This is one half of the cover over a powered knee's motor, which keeps fingers and clothing out and lets heat escape; 200 are needed a year, for indoor use. With heights from the top edge of the knee housing and the motor's axis as centre, the motor is 54 mm across up to 62 mm, a 7 W brake 46 mm across reaches 86 mm, and a sensor board ends at 92 mm. The housing below is 40 mm wide and 68 mm deep, with M3 threads in its side 24 mm ahead of and behind the axis at −55 mm; its spine projects further back up to −32 mm. The other cover half meets this one on the mid-plane and sends a 2.9 mm screw 9 mm into it, 12 mm ahead of the axis at +97 mm. In deep hip flexion another drive passes at about +112 mm.

Vents, a round top and a flat sleeve in one thin shell would need a complicated mould. At 200 a year it is printed in PA12 with 2.2 mm walls. Only the sleeve's front is heavier, at 6.2 mm, and the shoulder above it is thicker still.

Around the motor the cap is 68 mm across, which leaves about 5 mm beside the can for wires and air. Below, it becomes a sleeve that laps 67 mm down the housing, where two M3 screws hold it. The sleeve's rear wall is cut away low down, because the housing's spine comes through there.

The crown ends at +110 mm, above the sensor board and just under the passing drive. So far above the screws the two halves could gape, so a 9 mm post with a 2.3 mm pilot hole takes the joining screw. It sits above the board. Its outer end is trimmed to the dome's curve and stays 1 mm under the outer face: left flat, its upper front edge would poke 1.2 mm through the dome and leave a sharp lip.

Ten slots, 2.6 mm high, run round the front and side beside motor and brake, and seven more lie lower in the side. They pass air but no finger.

The model, in FreeCAD:

```python
"""Knee cap B. z runs up the motor's axis, and the housing's top edge lies at z = 212; y points ahead, and this half lies at x < 0."""

import math
import FreeCAD as App
import Part
from FreeCAD import Vector

HEAD_TOP = 212
SHELL_HALF = 20
SHELL_DEPTH = 34
CAP_R, CAP_WALL = 34, 2.2
KNEE_CAP = (145, 322)
CROWN_SCREW = (12, 309)
CLEARANCE = {3: 3.4}
CAP_HEAD = {3: 5.5}
X, Y, Z = Vector(1, 0, 0), Vector(0, 1, 0), Vector(0, 0, 1)
AXES = {"X": X, "Y": Y, "Z": Z}


def outline(*corners):
    """A closed outline through corners (u, v), or (u, v, radius) where it is rounded."""
    points, turns = [Vector(c[0], c[1], 0) for c in corners], []
    for k, (corner, here) in enumerate(zip(corners, points)):
        if len(corner) > 2 and corner[2]:
            back = (points[k - 1] - here).normalize()
            on = (points[(k + 1) % len(points)] - here).normalize()
            half = back.getAngle(on) / 2
            leg, rise = corner[2] / math.tan(half), corner[2] / math.sin(half) - corner[2]
            turns.append([here + back * leg, here + (back + on).normalize() * rise, here + on * leg])
        else:
            turns.append([here])
    edges = []
    for k, turn in enumerate(turns):
        if (turn[0] - turns[k - 1][-1]).Length > 1e-6:
            edges.append(Part.LineSegment(turns[k - 1][-1], turn[0]).toShape())
        if len(turn) > 1:
            edges.append(Part.Arc(*turn).toShape())
    return Part.Wire(edges)


def oblong(u0, u1, v0, v1, radius=0):
    return outline((u0, v0, radius), (u1, v0, radius), (u1, v1, radius), (u0, v1, radius))


def centred(width, height, radius=0):
    return oblong(-width / 2, width / 2, -height / 2, height / 2, radius)


def slot(u0, u1, v, width):
    """A level slot whose ends are rounded about (u0, v) and (u1, v)."""
    r = width / 2
    a, b = Vector(u0, v - r, 0), Vector(u1, v - r, 0)
    c, d = Vector(u1, v + r, 0), Vector(u0, v + r, 0)
    return Part.Wire([
        Part.LineSegment(a, b).toShape(),
        Part.Arc(b, Vector(u1 + r, v, 0), c).toShape(),
        Part.LineSegment(c, d).toShape(),
        Part.Arc(d, Vector(u0 - r, v, 0), a).toShape(),
    ])


def across(axis, at):
    """The sketch plane across an axis. Its (u, v) are (y, z), (x, z) or (x, y)."""
    turn = {"X": App.Rotation(Vector(1, 1, 1), 120), "Y": App.Rotation(X, 90), "Z": App.Rotation()}[axis]
    return App.Placement(AXES[axis] * at, turn)


def pad(wire, axis, start, end):
    face = Part.Face(wire)
    face.Placement = across(axis, start)
    return face.extrude(AXES[axis] * (end - start))


def taper(axis, *sections):
    """A ruled loft through (place on the axis, wire)."""
    wires = []
    for at, wire in sections:
        wire = wire.copy()
        wire.Placement = across(axis, at)
        wires.append(wire)
    return Part.makeLoft(wires, True, True)


def turned(*profile):
    """A profile of (radius, z), revolved about z."""
    face = Part.Face(outline(*profile))
    face.Placement = across("Y", 0)
    return face.revolve(Vector(0, 0, 0), Z, 360)


def rod(d, spot, start, end):
    """A round bar along x, centred on spot (y, z)."""
    return Part.makeCylinder(d / 2, end - start, Vector(start, spot[0], spot[1]), X)


def cap_screws(skirt):
    return [(-24, skirt + 12), (24, skirt + 12)]


def cap_features(skirt, crown, shoulder, hood, vent_top, gill_top):
    """Half a motor cap: a round body that runs out into a flat sleeve, with a hood on one edge and two rows of vents."""
    def body(inset):
        r = CAP_R - inset
        return turned((0, skirt + 3 + inset), (r - 15, skirt + 3 + inset), (r + 0.4, skirt + 40, 90),
                      (r, crown - 40, 90), (r - 7, crown - inset, shoulder - inset), (0, crown - inset))

    half, deep = SHELL_HALF + CAP_WALL, SHELL_DEPTH + CAP_WALL + 0.2
    sleeve = oblong(-half, half, -deep, deep + hood, 3)
    cap = body(0).fuse(taper("Z", (skirt, sleeve), (HEAD_TOP + 3, sleeve), (HEAD_TOP + 20, centred(24, 60, 3))))
    cap = cap.cut(body(CAP_WALL))
    cap = cap.cut(pad(centred(2 * SHELL_HALF, 2 * SHELL_DEPTH + 0.4), "Z", skirt, HEAD_TOP + 0.3))
    cap = cap.common(Part.makeBox(50, 100, crown - skirt, Vector(-50, -50, skirt)))
    cap = cap.cut(pad(oblong(-12, 12, skirt + 8, HEAD_TOP - 6, 4), "Y", deep - 0.8 + hood, deep + hood))   # sunk panel in the hood
    for z in range(vent_top, HEAD_TOP + 18, -8):
        vent = slot(-38.7, -10.3, z + 1.3, 2.6)
        cap = cap.cut(pad(vent, "Y", -20, 40))
    for z in range(gill_top, skirt + 24, -8):
        gill = slot(-min(20, (z - skirt) / 3 - 4), min(19, (z - skirt) / 3), z, 2.6)
        cap = cap.cut(pad(gill, "X", -40, -half - 0.8))
    for spot in cap_screws(skirt):
        cap = cap.cut(rod(CLEARANCE[3], spot, -CAP_R, 0))
        cap = cap.cut(rod(CAP_HEAD[3] + 1, spot, -CAP_R, -half))
    return cap


def make_knee_cap_b():
    cap = cap_features(*KNEE_CAP, 20, 4, 303, 224)
    cap = cap.cut(Part.makeBox(SHELL_HALF, 10, 190 - KNEE_CAP[0], Vector(-SHELL_HALF, -40, KNEE_CAP[0])))   # over the shell's spine
    r, crown = CAP_R - 1, KNEE_CAP[1] - 1
    post = rod(9, CROWN_SCREW, -24, 0)   # trimmed to end within the dome's wall
    post = post.common(turned((0, crown - 39), (r, crown - 39), (r - 7, crown, 19), (0, crown)))
    cap = cap.fuse(post)
    cap = cap.cut(Part.makeCone(2.5, 3.5, 0.8, Vector(0, 0, KNEE_CAP[1] - 0.8)))   # dimple in the crown
    cap = cap.cut(rod(2.3, CROWN_SCREW, -11, 0))
    return cap.removeSplitter()


result = make_knee_cap_b()
Part.show(result)
```
